This link, 200 a year, joins a camera gimbal's pan shaft to its roll drive, and its datum is the crossing of the roll and tilt axes. The pan shaft's end face looks down 118 mm above and 23 mm behind the datum, with a 7 mm spigot and four M2.5 threads on a 12 mm circle; the roll drive's front face, 60 mm across like the drive behind it, stands 115 mm behind, with a 22 mm spigot and M3 threads 18 mm above and below and 8 mm to either side of its axis, and a 2 mm harness comes down through the pan shaft and enters that face 26.5 mm above the axis. Above 35 mm height the camera sweeps a 111 mm radius round the datum, below that a turning yoke reaches 106 mm back, nothing may rise above 119 mm, nor above 111 mm beyond 90 mm from the pan axis, where safety bolts hang down to 112 mm, a 3 mm stop pin circling the roll axis at 23.2 mm must meet the link at 48° either way, and in a hard landing 60 N hangs about 100 mm ahead of the roll drive.

The link must reach over the camera and stay stiff while carrying a harness. I mill it from aluminium 6061-T6 as an arch 20 mm wide, hollowed from one side, so the harness lies inside and a lid can close the section against twisting.

The underside slopes at 12° and stays 112 mm from the datum, which clears the camera by 1 mm. A 54 mm bend leads it into the post. The hanging load gives about 60 × 97 = 5.8 N m in the post. Its 4.5 mm front wall, 2 mm back wall and 2.5 mm web have a section modulus near 490 mm³, so the stress is 12 MPa, and there stiffness rules, not strength. The post's foot needs more: behind the harness slot only the room's floor, 12.5 mm wide, ties the eye to the back wall. The bending presses on it with about 700 N, 4.9 mm from that wall, which in a 2 mm floor would give 700 × 4.9 / (12.5 × 2² / 6) = 410 MPa if the web took no share, against a yield of 276 MPa. So this floor is 6 mm thick, and the slot reaches 4 mm above it to stay open to the room. The 2 mm back wall is no stronger than a 2 mm floor, so the web must take the bending. Behind the slot the floor, 7.7 × 6 mm with the wall's root, carries it there by twisting: 700 × 5.9 = 4.1 N m gives 4100 / (0.22 × 7.7 × 6²) = 67 MPa in shear, against a shear yield of 159 MPa. The web alone would bear the whole 5.8 N m at 5800 / (2.5 × 15² / 6) = 62 MPa.

The roll drive's eye is 7 mm thick for countersunk M3 screws. It is 28 mm wide because the stop pin's near side is then 23.2 × cos 48° - 1.5 = 14 mm from the middle. At the pan shaft the room opens downward, so a key reaches the four screws through the 4.5 mm roof.

The part in OpenSCAD (millimetres):

```openscad
// Pan arm.

$fn = 180;
eps = 0.01;

PITCH_2 = 0.4;
CLEAR_2_5 = 2.7;
CLEAR_3 = 3.4;
SINK_D = 6.8;  // countersink for ISO 10642 M3

PLATE_T = 2;
RAIL_Z = 354;
CLAMP_DROP = 26;
CARRIER_Z = RAIL_Z - CLAMP_DROP - PLATE_T;
GIMBAL_Z = 181;
PAN_SETBACK = 23;  // the pan axis runs through the centre of mass of all that hangs on it
DAMPER_GAP = 22;
PAN_SPACER_T = 4;  // lifts the pan drive, so that the camera's corners pass under the pan arm
PAN_FACE = CARRIER_Z - DAMPER_GAP + PAN_SPACER_T - GIMBAL_Z;
ROLL_FACE = 115;  // behind the camera
PILOT_D = 22;
LINK_SCREWS = [18, 8];
OUTPUT_SCREWS_R = 6;
WIRE_R = 26.5;
OUTPUT_Z = -9;
OUTPUT_PILOT_D = 7;
LINK_EYE_T = 7;
LINK_H = 28;
PAN_ARM_W = 20;
PAN_ARM_FOOT = 35;
PAN_ARM_Z = [92, PAN_FACE + OUTPUT_Z];
PAN_ARM_BEND = [54, 66];  // its underside stays 112 from the axes' crossing
PAN_ARM_RIB = 4.5;
PAN_ARM_SLOPE = 12;

PAN_EYE_Y = ROLL_FACE - LINK_EYE_T;
PAN_ARM_KNEE = [PAN_EYE_Y - 2, PAN_ARM_Z[0]];
PAN_ARM_NOSE = PAN_SETBACK - 11;
PAN_ARM_BACK = ROLL_FACE + 6;
PAN_ARM_CENTRE = PAN_ARM_KNEE - PAN_ARM_BEND[0] * [1, tan(45 - PAN_ARM_SLOPE / 2)];
PAN_ARM_LID_SCREWS = [
    [PAN_SETBACK + 16, PAN_ARM_Z[1] - PAN_ARM_RIB / 2],
    for (a = [55, 10]) PAN_ARM_CENTRE + polar(PAN_ARM_BEND[0] + PAN_ARM_RIB / 2, a)
];

function polar(r, angle) = r * [cos(angle), sin(angle)];
function flat(p) = [p[0], p[1]];
function unit(v) = v / norm(v);

// The points of the arc that rounds a corner; a sharp corner is its one point.
function rounding(before, corner, after) =
    len(corner) < 3 ? [corner] :
    let (
        p = flat(corner),
        r = corner[2],
        u = unit(flat(before) - p),
        v = unit(flat(after) - p),
        half = acos(u * v) / 2,
        centre = p + unit(u + v) * r / sin(half),
        start = p + u * r / tan(half) - centre,
        first = atan2(start[1], start[0]),
        turn = (180 - 2 * half) * sign(cross(v, u)),
        steps = max(2, ceil(abs(turn) * $fn / 360))
    )
    [for (i = [0 : steps]) centre + polar(r, first + turn * i / steps)];

// A polygon through corners [u, v], or [u, v, radius] where they are rounded.
module outline(corners) {
    n = len(corners);
    polygon([for (k = [0 : n - 1])
        each rounding(corners[(k + n - 1) % n], corners[k], corners[(k + 1) % n])]);
}

// A profile in y and z, extruded from one x to another.
module slab(from, to) {
    translate([from, 0, 0])
        rotate([90, 0, 90])
            linear_extrude(to - from)
                children();
}

// A hole down from the origin.
module drill(d, depth) {
    translate([0, 0, -depth])
        cylinder(d = d, h = depth + eps);
}

// Blind threads, with the core hole three pitches deeper.
module tap(d, pitch, depth) {
    drill(d, depth);
    drill(d - pitch, depth + 3 * pitch);
}

module countersink(depth) {
    drill(CLEAR_3, depth);
    translate([0, 0, -SINK_D / 2])
        cylinder(r1 = 0, r2 = SINK_D / 2 + eps, h = SINK_D / 2 + eps);
}

// A corner on the arm's rising underside, or so far inside it.
function pan_arm_under(y, inside, r) =
    [y, PAN_ARM_KNEE[1] + ((PAN_ARM_KNEE[0] - y) * sin(PAN_ARM_SLOPE) + inside) / cos(PAN_ARM_SLOPE), r];

// The arm seen from the side, above the roll drive.
module pan_arm_side() {
    outline([
        pan_arm_under(PAN_ARM_NOSE, 0, 2),
        pan_arm_under(PAN_ARM_KNEE[0], 0, PAN_ARM_BEND[0]),
        [PAN_ARM_KNEE[0], PAN_ARM_FOOT, 2.6],
        [PAN_ARM_BACK, PAN_ARM_FOOT, 2.6],
        [PAN_ARM_BACK, PAN_ARM_Z[1], PAN_ARM_BEND[1]],
        [PAN_ARM_NOSE, PAN_ARM_Z[1], 2]
    ]);
}

module pan_arm_eye() {
    outline([
        [PAN_EYE_Y, -26, 2],
        [ROLL_FACE, -26, 2],
        [ROLL_FACE, PAN_ARM_FOOT],
        [PAN_EYE_Y, PAN_ARM_FOOT]
    ]);
}

// Ties the eye to the flat of the arm's foot.
module pan_arm_joint() {
    start = PAN_ARM_KNEE[0] + 2.6;
    outline([
        [start, PAN_ARM_FOOT - 1],
        [ROLL_FACE, PAN_ARM_FOOT - 1],
        [ROLL_FACE, PAN_ARM_FOOT + 1],
        [start, PAN_ARM_FOOT + 1]
    ]);
}

module pan_arm_room() {
    rib = PAN_ARM_RIB;
    mouth = PAN_SETBACK + 8;
    front = PAN_ARM_KNEE[0] + rib;
    back = PAN_ARM_BACK - 2;
    roof = PAN_ARM_Z[1] - rib;
    foot = PAN_ARM_FOOT + 6;  // this thick, the room's floor ties the eye to the post behind the harness slot
    outline([
        [0, roof],
        [0, PAN_ARM_Z[0]],
        [mouth, PAN_ARM_Z[0]],
        pan_arm_under(mouth, 1.5, 0.5),
        pan_arm_under(mouth + 14, 1.5, 10),
        pan_arm_under(mouth + 28, rib, 10),
        pan_arm_under(front, rib, PAN_ARM_BEND[0] + rib),
        [front, foot, 2.6],
        [back, foot, 2.6],
        [back, roof, PAN_ARM_BEND[1] - 2]
    ]);
}

// A thin-walled arch with an eye for the roll drive; its room opens downward at the pan shaft's screws.
module pan_arm() {
    high = PAN_ARM_Z[1];
    arm = PAN_ARM_W / 2;
    floor_t = 2.5;

    difference() {
        union() {
            slab(-arm, arm) pan_arm_side();
            slab(-LINK_H / 2, LINK_H / 2) pan_arm_eye();
            slab(-arm, arm) pan_arm_joint();
        }

        slab(floor_t - arm, arm + eps) pan_arm_room();

        for (p = PAN_ARM_LID_SCREWS)
            translate([arm, p[0], p[1]])
                rotate([0, 90, 0])
                    tap(2, PITCH_2, 5);

        // harness slot
        slab(-2.5, LINK_H - 2.5)
            translate([ROLL_FACE - LINK_EYE_T / 2, WIRE_R + 7.5])
                offset(r = 1.7)
                    square([3.6 - 2 * 1.7, 22 - 2 * 1.7], center = true);
        translate([0, ROLL_FACE, WIRE_R + 0.8])
            rotate([-90, 0, 0])
                drill(4.5, LINK_EYE_T / 2);

        // roll drive
        translate([0, PAN_EYE_Y, 0])
            rotate([90, 0, 0]) {
                drill(PILOT_D, LINK_EYE_T + eps);
                for (x = [-1, 1] * LINK_SCREWS[1], z = [-1, 1] * LINK_SCREWS[0])
                    translate([x, z, 0])
                        countersink(LINK_EYE_T + eps);
            }

        // pan shaft
        translate([0, PAN_SETBACK, high]) {
            drill(OUTPUT_PILOT_D, PAN_ARM_RIB + eps);
            for (a = [45 : 90 : 315])
                rotate([0, 0, a])
                    translate([OUTPUT_SCREWS_R, 0, 0])
                        drill(CLEAR_2_5, PAN_ARM_RIB + eps);
        }
    }
}

pan_arm();
```
